A suspension arm on a radio-controlled truck swings on this pin, which also ties a support plate to the gearbox. From the plate's outer face, the pin passes the plate (0 to 3 mm), an arm eye (3.2 to 12), the gearbox (12.2 to 37.3) and a second eye (37.5 to 46.3). At the truck's other end the plate comes last, but the total is the same. Bores are 3.1 mm in plate and arm and 3.2 mm in the gearbox. A kerb strike loads each eye with 380 N across the pin, and the eye without a plate beside it hangs free. Owners must be able to draw the pin out to change an arm, in dusty conditions; the line uses 200,000 a year.

The free eye sets the strength. Its load acts 4.6 mm from the gearbox, so a 3 mm pin bends to 380 x 4.6 / 2.65 = 660 MPa. Soft wire would stay bent and jam the arm. Bolt steel 23MnB4, hardened after forming to class 10.9, yields only near 940 MPa.

A head at one end and a clip at the other hold the stack and still let an owner draw the pin. The head is 4.8 mm across and 1.2 mm thick, wide enough to bear on the 3.1 mm bores. It is upset from the wire, so no bar is turned away at this volume.

The groove for a standard 2.3 mm clip starts 46.4 mm under the head, which leaves 0.1 mm over the 46.3 mm stack. It lies outside the last eye, away from the bending. The pin runs on past the groove, to 48.1 mm under the head, and ends in a 0.4 mm chamfer that finds the bores.

The model, in CadQuery:

```python
"""Hinge pin."""

import cadquery as cq

LEAD = 0.4
PIN = 3
TIE_T = 3
COLLARS = (-20.3, 22.8)
CLIP_T = 0.6
CLIP_GROOVE = 2.3

INNER_GRIP = COLLARS[1] - COLLARS[0] + TIE_T + 0.3
INNER_PIN = [
    (0, 1.2),
    (2.1, 1.2),
    (2.4, 0.9),
    (2.4, 0),
    (PIN / 2, 0),
    (PIN / 2, -INNER_GRIP - 1.3),
    (PIN / 2 - LEAD, -INNER_GRIP - 1.3 - LEAD),
    (0, -INNER_GRIP - 1.3 - LEAD),
]

clip_groove = (
    cq.Workplane("XY", origin=(0, 0, -INNER_GRIP))
    .circle((PIN + 1) / 2)
    .circle(CLIP_GROOVE / 2)
    .extrude(-(CLIP_T + 0.05))
)

pin = (
    cq.Workplane("XZ")
    .polyline(INNER_PIN)
    .close()
    .revolve(360, (0, 0, 0), (0, 1, 0))
    .cut(clip_groove)
)

result = pin
```
